The lower housing of a robot's vacuum gripper is open. It hides the ejector and keeps hands off its corners.

Datum: the centre of the ejector's underside, z up. The ejector is 56 by 40 mm, 82 high, with two M3 threads in its underside at (±20, 0). In its middle a G1/4 stem screws in against a 17 mm sealing washer that must seat on the ejector itself. At z = 63 an upper cap ends, with an outline of 108 by 92 mm and 16 mm corners; the housing should carry that line on downward.

Four M4 cap screws, heads 7 mm across, hold the whole gripper to the arm. They lie higher up at (±10, ±24.5), and must be undone and taken out from below with everything in place. The ejector blows its exhaust air into the housing, and it has to get out. The housing carries only itself. 200 a year.

It is a cup with one open end, which a simple mould makes well; PC-ABS, 3 mm thick and painted, stands the knocks of work among cartons.

The rim matches the cap at 108 by 92 mm and stops 0.4 mm short of it, so the two never press on each other. Downward the cup narrows to 94 by 78 mm. That leans the sides by about 6°, and the moulding leaves its core easily. The lower edge is rounded by 9 mm.

The floor lies flat on the ejector and is held by two M3 screws. An 18 mm hole in the middle lets the 17 mm washer through to the metal, so the plastic isn't in the sealed joint.

Four 8 mm holes stand under the gripper's main screws and pass their 7 mm heads. The exhaust air leaves by the same holes, through 4 × 50 = 200 mm² in all.

CAD program (build123d, mm):

```python
"""Gripper shell. The centre of the ejector's underside lies at (0, 0, -197) here, z up."""

import math
from collections import namedtuple
from build123d import *

SHELL = 3
SEAM, LEAD = 0.8, 0.5  # twice the gap at an open seam, lead-in chamfers
PITCHES = {2.5: 0.45, 3: 0.5, 4: 0.7, 5: 0.8, 6: 1, 8: 1.25, 10: 1.5}
CLEAR = {2.5: 2.9, 3: 3.4, 4: 4.5, 5: 5.5, 6: 6.6, 8: 9, 10: 11}
CORE = {2.5: 2.05, 3: 2.5, 4: 3.3, 5: 4.2, 6: 5, 8: 6.8, 10: 8.5}
DRILL_POINT = 140
GRIPPER_SCREWS, KEY_HOLE = [(x, y) for x in (-10, 10) for y in (-24.5, 24.5)], 8  # they hold the whole gripper, and are reached through it
GRIPPER_TOP, GRIPPER_LOW, GRIPPER_ROUND, GRIPPER_SEAM, GRIPPER_END = (108, 92), (94, 78), 16, -134, -200
EJECTOR_FEET = [(-20, 0), (20, 0)]
STEM_WASHER = (13.2, 17, 1.5)
DOWN = Rot(180, 0, 0)
Taps = namedtuple("Taps", "places d depth fine", defaults=(0,))  # fine: the pitch, if it isn't the coarse one
Drills = namedtuple("Drills", "places d depth")
Reams = namedtuple("Reams", "places d depth")
Spots = namedtuple("Spots", "places d depth over")  # flat-bottomed, from over above the place
Seat = namedtuple("Seat", "place d depth over fit", defaults=(0, False))  # a round recess or bore; one that fits has a lead-in
BackFace = namedtuple("BackFace", "place d depth high bore")  # a screw seat on the far side of a floor, reached through its bore


def grid(place, spots, z=0.0):
    return [place * Pos(x, y, z) for x, y in spots]


def turned(profile):
    """A solid of revolution about z from (radius, z) corners."""
    return Solid.revolve(Face(Wire.make_polygon([(r, 0, z) for r, z in profile])), 360, Axis.Z)


def rod(place, d, z0, z1):
    return place * turned([(0, z0), (d / 2, z0), (d / 2, z1), (0, z1)])


def rounded(place, wide, high, corner, z0, z1, taper=0):
    with BuildPart() as part:
        with BuildSketch(Plane.XY.offset(z0)):
            RectangleRounded(wide, high, corner)
        extrude(amount=z1 - z0, taper=taper)
    return place * part.part.solid()


def drill_depth(taps):
    return taps.depth + 3 * (taps.fine or PITCHES[taps.d])


def first_drill(f):
    """The drill that goes before a tap or a reamer."""
    if isinstance(f, Taps):
        return f.d - f.fine if f.fine else CORE[f.d]
    return round(f.d - (0.2 if f.d < 13 else 0.5), 1)


def point(d):
    return d / 2 / math.tan(math.radians(DRILL_POINT / 2))


def cutters(features):
    """The room that the features take out of a piece."""
    tools = []
    for f in features:
        if isinstance(f, Taps):
            core, deep = first_drill(f), drill_depth(f)
            tool = turned([(0, 0.5), (f.d / 2, 0.5), (f.d / 2, -f.depth), (core / 2, -f.depth), (core / 2, -deep), (0, -deep - point(core))])
            tools += [place * tool for place in f.places]
        elif isinstance(f, Drills):
            tools += [place * turned([(0, 0.5), (f.d / 2, 0.5), (f.d / 2, -f.depth), (0, -f.depth - point(f.d))]) for place in f.places]
        elif isinstance(f, Reams):
            core, deep = first_drill(f), f.depth + 1
            tools += [place * turned([(0, 0.5), (f.d / 2, 0.5), (f.d / 2, -f.depth), (core / 2, -f.depth), (core / 2, -deep), (0, -deep - point(core))]) for place in f.places]
        elif isinstance(f, Spots):
            tools += [rod(place, f.d, -f.depth, f.over) for place in f.places]
        elif isinstance(f, Seat) and f.fit:
            tools.append(f.place * turned([(0, -f.depth), (f.d / 2, -f.depth), (f.d / 2, -LEAD), (f.d / 2 + LEAD, 0), (f.d / 2 + LEAD, 0.5), (0, 0.5)]))
        elif isinstance(f, Seat):
            tools.append(rod(f.place, f.d, -f.depth, f.over or 0.5))
        elif isinstance(f, BackFace):
            tools.append(rod(f.place, f.d, -f.depth - f.high, -f.depth))
        else:
            tools += [rounded(f.place, *size, f.corner, 0, f.over) for size in f.sizes]
    return tools


def moulding(outside, room, pins):
    with BuildPart() as part:
        add(outside, clean=False)
        add(room, mode=Mode.SUBTRACT, clean=False)
        add(pins, mode=Mode.SUBTRACT, clean=False)
    return part.part


def gripper_form(z0, size0, z1, size1, edge, wall=0.0):
    """A tapered body with round corners, from its open end z0 to the closed one z1."""
    way = math.copysign(1, z1 - z0)
    with BuildPart() as part:
        for z, size in ((z0 - way * 0.1 * bool(wall), size0), (z1 - way * wall, size1)):
            with BuildSketch(Plane.XY.offset(z)):
                RectangleRounded(size[0] - 2 * wall, size[1] - 2 * wall, GRIPPER_ROUND - wall)
        loft(ruled=True)
        fillet(part.faces().sort_by(Axis.Z)[-(way > 0)].edges(), edge - wall)
    return part.part.solid()


def gripper_shell():
    """The ejector exhausts through the four holes by which the gripper's screws are reached."""
    form, floor = (GRIPPER_SEAM - SEAM / 2, GRIPPER_TOP, GRIPPER_END, GRIPPER_LOW, 9), Pos(0, 0, GRIPPER_END) * DOWN
    holes = [Spots([floor], STEM_WASHER[1] + 1, SHELL + 1, 1), Spots(grid(floor, GRIPPER_SCREWS), KEY_HOLE, SHELL + 1, 1), Drills(grid(floor, EJECTOR_FEET), CLEAR[3], SHELL + 1)]
    return gripper_form(*form), gripper_form(*form, SHELL), cutters(holes)


result = moulding(*gripper_shell())
```
